Close the underside of the carriage, please. It hangs in front of and under the bridge's beam, right above the customer's part. Origin: ram axis, at the level of the beam's underside; x right, y back, z up.

The cover screws to the flat lower end of the ram's guide, at z = −87.5, with M4 threads at x ±62, y −24 and 40. The 80 mm square ram passes through it. It must hide a casting that spans x −107 to 247 and, with its screws, hangs to z = −40, and meet the upper cover, whose edge is at z = 24 in front and spans x −139 to 279.

Keep clear of the beam, which starts at y = 105. At the ends of travel a left leg passes behind y = 190, and a right leg comes to x = 67 behind y = 140. Loads are hands only. 200 a year.

This is a shallow tray, about 419 × 295 mm and 110 deep, open at the top. At 200 a year it is thermoformed from 2.5 mm ABS over one mould, trimmed and painted. The walls spread toward the top so that it releases.

The floor lies flat against the guide's end and is held by four M4 screws. A 92 mm square opening, its corners rounded to 12 mm, leaves the ram 6 mm at its sides and about 4 mm at its corners.

The legs set the back. The rear wall stays near y = 187, about 3 mm short of the left leg. The right rear corner is cut out from x = 62 and y = 136, which passes the right leg by 5 and 4 mm.

In front, the rim ends at z = 20, a 4 mm seam under the upper cover. From y = 85 it drops to −31 at the back, so it runs below the beam. The right side slopes up from the floor.

The part in build123d (millimetres):

```python
"""Lower shell."""

import math
from collections import namedtuple
from build123d import *

UP = (0, 0, 1)
DOWN = (0, 0, -1)
RIGHT = (1, 0, 0)
BACK = (0, 1, 0)
BOTH = (-1, 1)
CUT = Mode.SUBTRACT
PAD_GAP = 16
GUIDE_WALL = 12
COVER_T = 2.5
TRIM_R = 12
FRAME_X = (-107, 247)
RAM_HALF = 40
GUIDE_IN = RAM_HALF + PAD_GAP
GUIDE_OUT = GUIDE_IN + GUIDE_WALL
SPACER_30 = 30
SEAM_Z = (20, 24)
SHELL_BOTTOM = -90
SHELL_X = (FRAME_X[0] - SPACER_30 - COVER_T, FRAME_X[1] + SPACER_30 + COVER_T)
CHIN_SIDE = [(-109, 40), (-105, SHELL_BOTTOM, 38), (186, SHELL_BOTTOM, 42), (188, 40)]
CHIN_FRONT = [(SHELL_X[0], 40), (SHELL_X[0] + 4, SHELL_BOTTOM, 18), (140, SHELL_BOTTOM, 30), (SHELL_X[1], 4, 20), (SHELL_X[1] + 1, 40)]
CHIN_EDGE, CHIN_NOTCH, RAM_HOLE = [(85, SEAM_Z[0]), (110, -12), (190, -31)], (62, 136), 46
CLEARANCE = {3: 3.4, 4: 4.5, 5: 5.5, 6: 6.6, 8: 9, 10: 11}
DRILL_POINT = 31  # the slope of the floor that a 118 degree drill leaves
Bore = namedtuple("Bore", "at out d depth kind pitch through")  # from the point at, against the direction out


def drilled(d, points, out, depth, through=True, kind="drill"):
    return [Bore(Vector(p), Vector(out).normalized(), d, depth, kind, 0, through) for p in points]


def clear(size, points, out, depth):
    return drilled(CLEARANCE[size], points, out, depth)


def drill_size(hole):
    return {"tap": math.ceil(round((hole.d - hole.pitch) * 10, 3)) / 10, "ream": round(hole.d - 0.2, 1)}.get(hole.kind, hole.d)


def core_depth(hole):
    """How far the drill goes on under a blind thread or a reamed seat."""
    return 0 if hole.through else {"tap": 3 * hole.pitch, "ream": 1}.get(hole.kind, 0)


def cut_holes(*groups):
    """Cuts lists of holes in the piece in hand."""
    tools = []
    for h in (h for group in groups for h in group):
        lead = 0 if h.kind == "spot" else 0.6
        tools.append(Solid.make_cylinder(h.d / 2, h.depth + lead * (1 + h.through), Plane(h.at + h.out * lead, z_dir=-h.out)))
        if h.kind == "pointed":
            tools.append(Solid.make_cone(h.d / 2, 0, h.d / 2 * slope(DRILL_POINT), Plane(h.at - h.out * h.depth, z_dir=-h.out)))
        if core_depth(h):
            tools.append(Solid.make_cylinder(drill_size(h) / 2, core_depth(h), Plane(h.at - h.out * h.depth, z_dir=-h.out)))
    add(tools, mode=CUT)


def shifted(corners, by, closed=True):
    """Corners (x, y, radius) moved to the left of their direction; the radii follow."""
    points, out = [Vector(*c[:2]) for c in corners], []
    for k, (p, c) in enumerate(zip(points, corners)):
        a = (p - points[k - 1]).normalized() if closed or k else (points[1] - p).normalized()
        b = (points[(k + 1) % len(points)] - p).normalized() if closed or k < len(points) - 1 else a
        q = p + Vector(-a.Y - b.Y, a.X + b.X) * (by / (1 + a.dot(b)))
        out.append((q.X, q.Y, c[2] - by * math.copysign(1, a.cross(b).Z)) if len(c) > 2 else (q.X, q.Y))
    return out


def outline(corners, inset=0):
    """A polygon of corners (x, y) or (x, y, radius), drawn in by inset."""
    if inset:
        area = sum(a[0] * b[1] - a[1] * b[0] for a, b in zip(corners, [*corners[1:], corners[0]]))
        corners = shifted(corners, inset * math.copysign(1, area))
    points, turns = [Vector(*c[:2]) for c in corners], []
    for k, (p, c) in enumerate(zip(points, corners)):
        a, b = (points[k - 1] - p).normalized(), (points[(k + 1) % len(points)] - p).normalized()
        half, r = math.acos(a.dot(b)) / 2, c[2] if len(c) > 2 else 0
        reach = r / math.tan(half)
        turns.append((p + a * reach, p + (a + b).normalized() * (r / math.sin(half) - r), p + b * reach) if r > 0 else (p,))
    edges = []
    for turn, following in zip(turns, [*turns[1:], turns[0]]):
        edges += [Edge.make_three_point_arc(*turn)] if len(turn) == 3 else []
        edges += [Edge.make_line(turn[-1], following[0])] if (turn[-1] - following[0]).length > 1e-6 else []
    return Face(Wire(edges))


def oblong(x0, x1, y0, y1, r=0):
    return [(x, y, r) if r else (x, y) for x, y in ((x0, y0), (x1, y0), (x1, y1), (x0, y1))]


def across(axis, at):
    """The sketch plane square to an axis: (y, z) across x, (x, z) across y, (x, y) across z."""
    return {"x": Plane.YZ.offset(at), "y": Plane.XZ.offset(-at), "z": Plane.XY.offset(at)}[axis]


def prism(axis, corners, start, end, mode=Mode.ADD, inset=0):
    extrude(across(axis, start) * outline(corners, inset), end - start, dir={"x": RIGHT, "y": BACK, "z": UP}[axis], mode=mode)


def sharp(solid, edge):
    """Whether the two faces at an edge meet at an angle."""
    normals = [f.normal_at(edge @ 0.5) for f in solid.faces() if any(edge.is_same(e) for e in f.edges())]
    return normals[0].get_angle(normals[-1]) > 2


def slope(degrees):
    return math.tan(math.radians(degrees))


CHIN_SCREWS = [(s * (GUIDE_OUT - GUIDE_WALL / 2), y) for s in BOTH for y in (-24, 40)]
CHIN_HOLES = clear(4, [(*p, SHELL_BOTTOM) for p in CHIN_SCREWS], DOWN, COVER_T)


def chin_skin(inset):
    with BuildPart() as part:
        prism("x", CHIN_SIDE, -200, 300, inset=inset)
        prism("y", CHIN_FRONT, -200, 300, Mode.INTERSECT, inset)
        fillet([e for e in part.edges() if e.bounding_box().size.Z > 1 and SHELL_BOTTOM < e.center().Z < 39 and sharp(part.part, e)], 14 - inset)
    return part.part


CHIN_CORNER = [(CHIN_NOTCH[0], 220), (*CHIN_NOTCH, TRIM_R), (300, CHIN_NOTCH[1]), (300, 220)]  # passes the right leg
RAM_OPENING = oblong(-RAM_HOLE, RAM_HOLE, -RAM_HOLE, RAM_HOLE, TRIM_R)

outer, inner = chin_skin(0), chin_skin(COVER_T)
with BuildPart() as part:
    add(outer)
    add(inner, mode=CUT)
    prism("x", [(-200, SEAM_Z[0]), *CHIN_EDGE, (CHIN_EDGE[-1][0], -100), (-200, -100)], -200, 300, Mode.INTERSECT)
    prism("z", CHIN_CORNER, -100, 40, CUT)
    prism("z", RAM_OPENING, -100, -80, CUT)
    cut_holes(CHIN_HOLES)

result = part.part
```
